- Spans a walking robot's portal at the top and carries the track of a patient hoist.
- Datum: the beam's middle. The faces it fits between lie 1,280 mm to each side.
- Each face offers two M8 screws, 40 mm apart side by side. They stand 20 mm above the beam's centre line in some places and 20 mm below it in others, and enter the beam by 21 mm.
- Hoist track under the middle: two M8 screws from below, 40 mm apart across the beam.
- Angle brackets and braces join it near the ends or along its length; their places are set at assembly.
- Load: 1,800 N down at the middle, with no brace to help. Sag under 10 mm.
- Three alike, three a year.

Sag decides the section. Slot profile of 80 × 80 mm has about 1.76 million mm⁴, so 1,800 N in the middle of 2,560 mm bends it 5 mm and stresses it with 26 MPa. Profile of 40 mm would sag about 65 mm. I saw the 80 mm profile in 6063-T6 to length; fabricating a beam for three pieces gains nothing.

All four core bores are tapped M8, 26 mm deep, at both ends. A given end uses only two, but with all four the beam fits faces whose screws sit high or low, and one piece serves all three places.

Two slots on each side, 40 mm apart, take nuts for track, brackets and braces, so the beam needs no cross holes and the track can be shifted later. The outer edges of the sawn ends are broken 0.3 mm.

The model, in build123d:

```python
"""Cross beam. It runs along z from one end, z = 0, with y up; its middle, the brief's datum, is at z = 1280."""

import math
from collections import namedtuple
from functools import cache
from build123d import *

ZP = (0, 0, 1)
ZN = (0, 0, -1)
BOTH = (-1, 1)
TAP_DRILL = {3: 2.5, 4: 3.3, 5: 4.2, 6: 5, 8: 6.8, 10: 8.5, 12: 10.2, 16: 14, 20: 17.5}
DRILL_POINT = 118
EDGE_BREAK = 0.3  # filed or ground by hand on cut pieces that are too large to tumble
BIG = 80
GRID = 20
PROFILE_R = 4
SLOT_W, SLOT_LIP, SLOT_DEPTH, SLOT_ROOM, SLOT_FLOOR = 8.2, 4.5, 12.25, 20, 8.5
CORE_THREAD = 26
PORTAL_W = 2720
PORTAL_IN = PORTAL_W / 2 - BIG
CROSS_L = 2 * PORTAL_IN
Bore = namedtuple("Bore", "at along d depth tap tap_depth end ream cone pitch", defaults=(0, 0, "open", False, 0, 0))


def corners(w, h):
    return [(a * w / 2, b * h / 2) for a in BOTH for b in BOTH]


def core_threads(size, length):
    cores = corners(2 * GRID, 2 * GRID) if size == BIG else [(0, 0)]
    return [Bore((x, y, z), way, TAP_DRILL[8], CORE_THREAD + 4, 8, CORE_THREAD) for x, y in cores for z, way in ((0, ZP), (length, ZN))]


def drill(bores):
    """Cuts a table of holes into the piece in hand."""
    cutters = []
    for b in bores:
        plane = Plane(b.at, z_dir=b.along)
        cutters.append(Solid.make_cylinder(b.d / 2, b.depth, plane))
        if b.tap:
            cutters.append(Solid.make_cylinder(b.tap / 2, b.tap_depth, plane))
        if b.cone:
            cutters.append(Solid.make_cone(b.cone / 2, 1, b.cone / 2 - 1, plane))
        if b.end == "point":
            cutters.append(Solid.make_cone(b.d / 2, 0, b.d / 2 / math.tan(math.radians(DRILL_POINT / 2)), plane.offset(b.depth)))
    add(cutters, mode=Mode.SUBTRACT)


@cache
def slot_section(size):
    top = size / 2
    flank = [(SLOT_W / 2, top + 1), (SLOT_W / 2, top - SLOT_LIP), (SLOT_ROOM / 2, top - SLOT_LIP), (SLOT_ROOM / 2, top - SLOT_LIP - 2), (SLOT_FLOOR / 2, top - SLOT_DEPTH)]
    slot = [(-x, y) for x, y in flank] + flank[::-1]
    with BuildSketch() as section:
        RectangleRounded(size, size, PROFILE_R)
        for shift in (-GRID, GRID) if size == BIG else (0,):
            with PolarLocations(0, 4):
                Polygon(*[(x + shift, y) for x, y in slot], align=None, mode=Mode.SUBTRACT)
        with Locations(*(corners(2 * GRID, 2 * GRID) if size == BIG else [(0, 0)])):
            Circle(TAP_DRILL[8] / 2, mode=Mode.SUBTRACT)
        if size == BIG:
            with PolarLocations(0, 4):
                Polygon((12, 0), (12, 25), (6, 31), (6, 36), (-6, 36), (-6, 31), (-12, 25), (-12, 0), align=None, mode=Mode.SUBTRACT)
    return section.sketch


CROSS_BORES = core_threads(BIG, CROSS_L)
size = BIG
length = CROSS_L
bores = CROSS_BORES

with BuildPart() as bar:
    extrude(slot_section(size), length)
    ends = bar.faces().filter_by(Plane.XY).edges()
    chamfer(ends.filter_by(lambda edge: max(abs(edge.center().X), abs(edge.center().Y)) > (size - PROFILE_R) / 2), EDGE_BREAK)  # only those of the outline, not of slots, central chamber and core bores
    if bores:
        drill(bores)

result = bar.part
```
